One leg of a four-legged indoor stool, leaning 7.5° inward towards the top. Datum: middle of the sole, Z up the leg's axis, X outward along the stool, Y towards the other leg at that end.

- The floor and the seat's underside are parallel, 436 mm apart.
- Two rails, 40 mm high and 28 mm thick, end at X -20. Their tenons are centred on Y 0: 28 x 10, 30 long, at Z 91.4; and 22 x 10, 19 long, at Z 418.2 (rail middle 422.2).
- Two rails, 40 mm high, end at Y 14, with outer faces at X 20. Tenons: 32 x 10, 21 long, at X 6, Z 257; and 22 x 10, 21 long, at X 9, Z 414.6 (rail middle 418.6).
- The tenons are made 0.1 mm under the widths and thicknesses above, to leave room for glue.
- The rails' outer faces finish flush with the leg.
- Loads: 1,220 N down; 200 N level at the sole along Y, as a 400 N shove on the seat all but lifts the two near feet.
- Heated rooms. 4,000 a year of this hand.

The rails' ends and flush faces set the section at 40 x 28 mm, so the question is whether enough wood is left around four mortises. Each is 0.5 mm deeper than its tenon. That leaves 9.5 mm behind the longest tenon, 6.5 mm behind those entering along Y, and 4.5 mm between the two mortises near the top.

The level push gives 200 N x 257 mm = 51 N·m at the middle mortise, about 12 MPa on what remains there. Straight-grained ash carries that easily.

Both ends are sawn parallel at 7.5° to the square, so the leg stands flat and the seat lies flat. The mortises are routed with the leg lying down, once on each inner face, which gives them round ends. Their mouths are rounded 2 mm to lead the tenons in.

Long edges get a 1 mm chamfer. Where rails meet the leg it runs out before each one, so the joints close flush. The sole's edges are broken 0.5 mm.

The part in CadQuery (millimetres):

```python
"""Leg A. Front right and rear left."""

from math import copysign, cos, radians, sin, tan
import cadquery as cq

HEIGHT = 465
SEAT_T = 29
SPLAY = 7.5
LEG_W, LEG_T = 40, 28
RAIL_H, RAIL_T = 40, LEG_T  # all rails are flush outside; the side rails lean with the legs
SHORT_APRON_T = 22  # leaves wood between the two mortises in a leg's top
STRETCHER_Z = 88  # middle of a long stretcher, above the floor
SIDE_STRETCHER_AT = 257  # middle of a side stretcher, along the leg
EASE, RUN_OUT = 1, 2  # the legs' chamfer stops so far short of each rail, and the joints close flush
SOLE_EASE = 0.5  # the soles' edges are broken with a sanding block once the frame stands level
TENON_T = 10
# each tenon: wide, long, drop
LONG_STRETCHER_TENON = (28, 30, 0)
SIDE_STRETCHER_TENON = (32, 21, 0)  # takes most of a fore-and-aft shove
LONG_APRON_TENON = (22, 19, 4)  # stops short of the next mortise
SHORT_APRON_TENON = (22, 21, 4)  # set low to leave wood at the leg's top
GLUE_POCKET = 0.5
ROOT_R = 2  # at a tenon's root and on the mortise's mouth, which leads it in
SIN, COS, TAN = (f(radians(SPLAY)) for f in (sin, cos, tan))
FRAME_H = HEIGHT - SEAT_T
LEG_L = FRAME_H / COS
APRON_Z = FRAME_H - RAIL_H / 2
SIDE_STRETCHER_X, SHORT_APRON_X = (LEG_W - RAIL_T) / 2, (LEG_W - SHORT_APRON_T) / 2  # from the leg's axis
SHORT_APRON_AT = LEG_L - SHORT_APRON_X * TAN - RAIL_H / 2


def leg_faces(hand):
    """The leg's inner faces, narrow and wide: plane, edges to ease, and for each rail its place along, across, and tenon."""
    stretcher, apron = ((z + LEG_W / 2 * SIN) / COS for z in (STRETCHER_Z, APRON_Z))
    narrow = cq.Plane(origin=(-LEG_W / 2, 0, 0), xDir=(0, 0, 1), normal=(-1, 0, 0))
    wide = cq.Plane(origin=(0, hand * LEG_T / 2, 0), xDir=(0, 0, 1), normal=(0, hand, 0))
    long_rails = (stretcher, 0, LONG_STRETCHER_TENON), (apron, 0, LONG_APRON_TENON)
    side_rails = (SIDE_STRETCHER_AT, hand * SIDE_STRETCHER_X, SIDE_STRETCHER_TENON), (SHORT_APRON_AT, hand * SHORT_APRON_X, SHORT_APRON_TENON)
    return (narrow, (-LEG_T / 2, LEG_T / 2), long_rails), (wide, (hand * LEG_W / 2,), side_rails)


def eased_spans(rails):
    """Along a leg's edge: from below the foot to the stretcher, and from there to the apron."""
    stretcher, apron = (at for at, _, _ in rails)
    stop = RAIL_H / 2 + RUN_OUT
    return (-LEG_T / 2, stretcher - stop), (stretcher + stop, apron - stop)


def joint_edges(piece, plane):
    """Where tenons or mortises meet the face that lies in that plane."""
    face = piece.faces(cq.selectors.DirectionMinMaxSelector(plane.zDir)).val()
    return [edge for wire in face.innerWires() for edge in wire.Edges()]


hand = 1

x, cut = LEG_W / 2, LEG_W / 2 * TAN
leg = (
    cq.Workplane("XZ")
    .polyline([(-x, cut), (x, -cut), (x, LEG_L - cut), (-x, LEG_L + cut)])
    .close()
    .extrude(LEG_T / 2, both=True)
    .edges(cq.selectors.NearestToPointSelector((x, -hand * LEG_T / 2, LEG_L / 2)))
    .chamfer(EASE)  # the outer edge, which no rail meets
    .faces("<Z")
    .edges()
    .chamfer(SOLE_EASE)
)
for face, edges, rails in leg_faces(hand):
    for at, across, (wide, long, drop) in rails:
        leg = leg.cut(
            cq.Workplane(face)
            .pushPoints([(at - drop, across)])
            .slot2D(wide, TENON_T)
            .extrude(-(long + GLUE_POCKET))
        )
    leg = leg.newObject(joint_edges(leg, face)).fillet(ROOT_R)
    for start, stop in eased_spans(rails):  # stopped chamfers, each with a cone-shaped run-out
        leg = leg.cut(
            cq.Workplane(face)
            .pushPoints([((start + stop) / 2, edge + copysign(EASE, edge)) for edge in edges])
            .slot2D(stop - start + 4 * EASE, 4 * EASE)
            .extrude(-1.5 * EASE, taper=45)
        )

result = leg
```
